In each slow rotary actuator of a satellite, something must hold the output bearing's outer rings in their housing.
- Datum: the housing's front face, on the actuator's axis.
- Bearing: a duplex pair, 100 mm outside and nominally 20 mm wide, but up to 0.5 mm narrower. Its seat is 20 mm deep, with a 0.5 mm chamfer at the mouth. The outer ring's face runs from 93 to 100 mm in diameter.
- Housing: four M3 threads on a 107 mm circle.
- Output flange: 92 mm across, turns inside this part at 1°/s. Nothing may rub, yet dirt must be kept out.
- Outside: the actuator enters 114.5 mm holes in its mounts, output first, and this part must go in with it.
- Load: 1,000 N along the axis at launch.
- Vacuum; 32 a year.

The narrowest bearing pair lies 0.5 mm below the housing's face, so a flat ring would land on the housing and leave it loose. This one has a nose that presses on the outer ring between 93 and 99 mm, while the rest stands 0.6 mm clear of the housing. The cone between them meets the seat's chamfer after 0.4 mm. The screws therefore squeeze any pair down to 0.4 mm under its width, and a narrower one needs a 0.2 mm shim under the nose.

The bore is 92.6 mm. That leaves (92.6 - 92) / 2 = 0.3 mm round the 92 mm output flange: a plain gap with no rubbing seal. A 94 mm bore wouldn't rub either, but its gap is 1 mm, and grains of almost that size can fall through to the bearing. The 3.4 mm screw holes let the ring shift by 0.2 mm, so strips of 0.25 mm foil centre it on the flange while its screws are tightened, and are then pulled out. Dust finer than the gap still passes, so the actuator is assembled and kept in a clean room. The outside is 114 mm, which enters the mounts' 114.5 mm holes.

It is 6 mm thick overall and 5.4 mm under the screw heads. At launch each of the four screws takes 1,000 / 4 = 250 N, which is little for an M3, so 6061-T6 is enough. Everything but the four holes is round, so the ring is turned and then drilled.

CAD program (CadQuery, mm):

```python
"""Bearing retainer. The housing's front face lies at z = -28, and z points toward the actuator's output."""

import cadquery as cq

CLEAR = {3: 3.4, 4: 4.5, 5: 5.5, 6: 6.6, 8: 9, 10: 11}  # ISO 273 medium
MOUNT_Z = -28
PILOT_D = 114
OUTPUT_D = 92
RETAINER_PCD, RETAINER_T = 107, 6
BEARING_D = 100
NIP = 0.6
FLANGE_GAP = 0.3  # round the turning output flange: keeps grit out, and doesn't rub

RETAINER = [
    (OUTPUT_D / 2 + FLANGE_GAP, MOUNT_Z),
    (BEARING_D / 2 - 0.5, MOUNT_Z),
    (BEARING_D / 2 + 1, MOUNT_Z + NIP),
    (PILOT_D / 2, MOUNT_Z + NIP),
    (PILOT_D / 2, MOUNT_Z + RETAINER_T - 0.5),
    (PILOT_D / 2 - 0.5, MOUNT_Z + RETAINER_T),
    (OUTPUT_D / 2 + FLANGE_GAP, MOUNT_Z + RETAINER_T),
]

result = (
    cq.Workplane("XZ")
    .polyline(RETAINER)
    .close()
    .revolve(360, (0, 0), (0, 1))
    .faces(">Z")
    .workplane(origin=(0, 0, 0))
    .polarArray(RETAINER_PCD / 2, 0, 360, 4)
    .hole(CLEAR[3])
)
```
